The fixed part of a quadcopter's outrunner motor carries the stator outside and the shaft's bearings inside. All heights are from the arm's top face, on which it stands.

Below: the arm, with four 3.2 mm holes on a 19 mm circle. M3 screws come up through them and reach 4 mm above the face. Inside: two ball bearings, 6 x 12 x 4 mm, at heights 1.5 to 5.5 and 11 to 15. Outside: a stator with a 14 mm bore, from 7.6 to 14.6, glued on. The rotor's ring, 33.3 mm across, turns around it with its lower edge at 5.5.

The shaft pulls the lower bearing upward with 37 N: 25 N of thrust and 12 N of preload. The preload comes from a rubber washer under the rotor's hub, which presses the upper bearing down with the same 12 N. The stator brings 0.3 N m of torque. Its windings need cooling air from below, and three leads must get out there. The gap between rotor and stator is only 0.2 mm, so bearings and stator must run true to each other. Yearly need: 8,000.

With a 0.2 mm air gap, everything hangs on the stator seat and both bearing seats sharing one axis. I turn all three in one chucking from 7075 aluminium, then mill the foot.

The tube is 13.96 mm outside, a glue fit in the stator, and a 15.4 mm boss gives the stator its shoulder at 7.6 mm. Both bearing seats are 11.99 mm for a light press, which leaves about 1 mm of wall round the upper one. Between them the bore narrows to 10.8 mm. That land parts the bearings, and its lower shoulder takes the 37 N from the lower one, its upper shoulder the 12 N from the upper one.

The foot is 25.4 mm across and 4 mm thick, tapped M3 right through, so the screws use its whole depth. Four scallops of 5.5 mm radius cut it into legs, with one screw in each. Air and leads pass between the legs, up to 0.8 mm from the boss.

The model, in FreeCAD:

```python
"""Motor base."""

import FreeCAD as App
import Part
from FreeCAD import Vector

LEAD_IN = 0.3
MOTOR_PCD, MOTOR_SCREWS = 19, 4  # standard motor foot, 4 x M3 on a 19 mm circle
FOOT_D, FOOT_T, FOOT_SCALLOP_R, FOOT_SCALLOP_AT = 25.4, 4, 5.5, 14
BOSS_D, TUBE_D, TUBE_TOP = 15.4, 13.96, 15  # bearing tube
BEARING_D = 12
BEARING_W = 4
LAND_D = 10.8
LOWER_BEARING_Z, UPPER_BEARING_Z = 1.5, TUBE_TOP - BEARING_W
STATOR_Z = 7.6
BEARING_SEAT_D = BEARING_D - 0.01


def turned(profile):
    """The half section of a round piece, from points (diameter, z)."""
    points = [Vector(d / 2, 0, z) for d, z in profile]
    return Part.Face(Part.makePolygon(points + points[:1]))


def polar_cylinders(radius, height, at, count, start=0):
    """Upright cylinders, evenly spaced on a circle of radius at."""
    cylinder = Part.makeCylinder(radius, height, Vector(at, 0, 0))
    return [cylinder.rotated(Vector(0, 0, 0), Vector(0, 0, 1), start + i * 360 / count) for i in range(count)]


upper, lower = UPPER_BEARING_Z, LOWER_BEARING_Z + BEARING_W
base = turned([(BEARING_SEAT_D + 2 * LEAD_IN, 0), (FOOT_D, 0), (FOOT_D, FOOT_T), (BOSS_D, FOOT_T), (BOSS_D, STATOR_Z),
               (TUBE_D, STATOR_Z), (TUBE_D, TUBE_TOP - LEAD_IN), (TUBE_D - 2 * LEAD_IN, TUBE_TOP),
               (BEARING_SEAT_D + 2 * LEAD_IN, TUBE_TOP), (BEARING_SEAT_D, TUBE_TOP - LEAD_IN), (BEARING_SEAT_D, upper), (LAND_D, upper),
               (LAND_D, lower), (BEARING_SEAT_D, lower), (BEARING_SEAT_D, LEAD_IN)]).revolve(Vector(0, 0, 0), Vector(0, 0, 1), 360)
# air and the leads pass between the four legs
base = base.cut(polar_cylinders(FOOT_SCALLOP_R, FOOT_T, FOOT_SCALLOP_AT, MOTOR_SCREWS))
base = base.cut(polar_cylinders(3 / 2, FOOT_T, MOTOR_PCD / 2, MOTOR_SCREWS, 45))  # M3

result = base.removeSplitter()
Part.show(result)
```
